Job: the wall inside a crawler's side frame that the track tensioner pushes against. Heights and widths count from the tensioner's axis.

The frame's side plates have their inner faces 82 mm to left and right; the underside of its deck is 54 mm above. A 40 mm piston presses on your front face with up to 53.3 kN. From its shoulder a 25 mm spigot reaches 33 mm rearward; its last 18 mm taper to 7 mm. The spigot has one flat, 9 mm from the axis on the outboard side, and the piston must not turn, because its grease valve has to face a window. The piston is offered up blind from the front.

More than 28 mm below the axis, a roller's flange turns 35 mm behind your front face. Mud gets in. We build 400 a year.

The wall is a short, wide beam between the side plates, loaded in its middle. I make it of 19.05 mm S355 plate, 164 × 120 mm, laser-cut in one pass with its hole. With both ends welded, the bending stress beside the hole is 53.3 kN × 164 / 8 / (94 × 19.05² / 6 mm³) = 192 MPa. The next thinner plate, 15.88 mm, would give 276 MPa, which leaves less for weld flaws and shock.

The top edge meets the deck, so a third side can be welded. Its two corners are cut back by 8 mm to stay clear of the seams between deck and side plates.

The hole is a 25.8 mm circle with a flat 9.4 mm from the axis. That leaves 0.4 mm round the spigot: enough to enter blind, as the taper leads it in, while the flat still keeps the valve at its window. No separate key is needed. At 19 mm thick, the plate stays at least 16 mm clear of the roller.

The model, in CadQuery:

```python
"""Bulkhead. Takes the tensioner's thrust; the flat of its seat keeps the valve at the window"""

import math

import cadquery as cq

HEIGHT = 480
AXLE_Z = HEIGHT / 2
HEAVY_T = 19.05
INNER = 82  # half the room between the side plates
DECK_Z = 294
BULKHEAD_H = 120
WELD_SNIPE = 8
SPIGOT_D = 25
SPIGOT_FLAT = 9
SPIGOT_PLAY = 0.4

plate = (
    cq.Workplane("XY")
    .center(0, DECK_Z - AXLE_Z - BULKHEAD_H / 2)
    .rect(2 * INNER, BULKHEAD_H)
    .extrude(HEAVY_T)
    .edges("|Z and >Y")
    .chamfer(WELD_SNIPE)
)

seat_r = SPIGOT_D / 2 + SPIGOT_PLAY
flat_x = SPIGOT_FLAT + SPIGOT_PLAY
flat_y = math.sqrt(seat_r**2 - flat_x**2)
seat = (
    cq.Workplane("XY")
    .moveTo(flat_x, flat_y)
    .threePointArc((-seat_r, 0), (flat_x, -flat_y))
    .close()
    .extrude(HEAVY_T)
)

result = plate.cut(seat)
```
